Current enters and leaves each pole of a motor contactor through a fixed plate that joins a wire clamp to a silver-nickel tip; six per contactor make 1.8 million a year, and each carries 20 A continuously in an indoor cabinet. Measured in mm from the axis of its M3.5 x 0.6 clamp screw, the 4.5 mm tip sits on the front face 21.5 toward the contactor's middle, where a bridge presses with 1.95 N, and the plate is pushed from the outer end into a plastic groove 10.6 wide and 1.15 high that stops it at 4.7, beyond which a 7.1 wide opening leads to the tip, unsupported from 6 onward. Behind the screw the housing leaves a pocket 5.2 wide and 1.2 deep with a 3.7 hole through its 1.5 thick floor for the screw's plain 2.7 end, the cover's end wall stands 3.95 outward, and the terminal must take 0.8 Nm and a 60 N wire pull.

One flat stamping does the whole job: a wide plate under the screw and a 7 mm arm to the tip. The arm is the narrowest path, 7 x 1.2 = 8.4 mm², so 20 A gives 2.4 A/mm². It also stands free for 15.5 mm: 1.95 N x 15.5 mm / 1.68 mm³ = 18 MPa, which brass carries easily.

A 1.2 mm plate alone would hold only two turns of thread. The die draws a collar 1.1 mm long behind it, and 2.3 / 0.6 gives 3.8 turns for the 0.8 Nm screw. The collar is 4.7 mm across and fits the housing's pocket.

The plate is 0.05 mm thicker than its groove, so it can't rattle. Shoulders stop it at the right depth, and a barb on each side bites 0.2 mm into the plastic, which keeps the plate in place until the screw is in. The barbs can't be counted on for the wire's pull: 60 N / (2 x 0.2 x 1.2 mm²) = 125 MPa, too much for moist glass-filled nylon. The screw's end takes it in the hole behind the collar, after the plate has slipped 0.5 mm at most. Even on a 4 mm² wire it reaches 1.3 mm into the floor, and 60 N / (2.7 x 1.3 mm²) = 17 MPa.

I use brass C260 because it draws well and holds a thread better than soft copper. At 1.8 million a year, a progressive die draws, taps and blanks it; tin plating follows, before the tip is welded on.

The part in FreeCAD (millimetres):

```python
"""Main contact."""

import FreeCAD as App
import Part
from FreeCAD import Vector

PLAY = 0.25
BARB = 0.5
SCREW_D = 3.5
COLLAR_H = 1.1
PLATE_END = (3.6, 3.4)
BITE = 0.2
MAIN_Y = 30
MAIN_T = 1.2
MAIN_ARM = 7
MAIN_WING = 10.6
MAIN_STOP = 25.3
MAIN_TIP_D = 4.5
MAIN_TIP_Y = 8.5


def tapped_collar(plate, thickness):
    """An extruded collar under a terminal plate whose top is at z = 0."""
    bottom = Vector(0, 0, -thickness - COLLAR_H)
    collar = Part.makeCylinder((SCREW_D + thickness) / 2, COLLAR_H, bottom)
    hole = Part.makeCylinder(SCREW_D / 2, thickness + COLLAR_H + 2, bottom - Vector(0, 0, 1))
    return plate.fuse(collar).removeSplitter().cut(hole)


def contact_outline(arm, reach, wing, stop, barb):
    """A terminal plate with barbed wings for the housing's grooves and an arm to the tip."""
    edge, root = wing / 2, wing / 2 - 0.7
    half = [(arm / 2, -reach), (arm / 2, -stop), (edge - PLAY, -stop), (edge + BITE, -barb - BARB), (edge + BITE, -barb), (root, -barb),
            (edge, 1.2 - barb), (edge, 1.5), PLATE_END]
    return half + [(-x, y) for x, y in reversed(half)]


CORNER_R = 0.25
MAIN_CONTACT = contact_outline(MAIN_ARM, MAIN_Y - MAIN_TIP_Y + MAIN_TIP_D / 2 + 0.5, MAIN_WING, MAIN_Y - MAIN_STOP, 2.8)
outline = MAIN_CONTACT
thickness = MAIN_T

points = [Vector(x, y, 0) for x, y in outline]
blank = Part.Face(Part.makePolygon(points + points[:1]))
contact = blank.extrude(Vector(0, 0, -thickness))
corners = [e for e in contact.Edges if e.BoundBox.ZLength > thickness / 2]
contact = contact.makeFillet(CORNER_R, corners)
contact = tapped_collar(contact, thickness)

result = contact
Part.show(result)
```
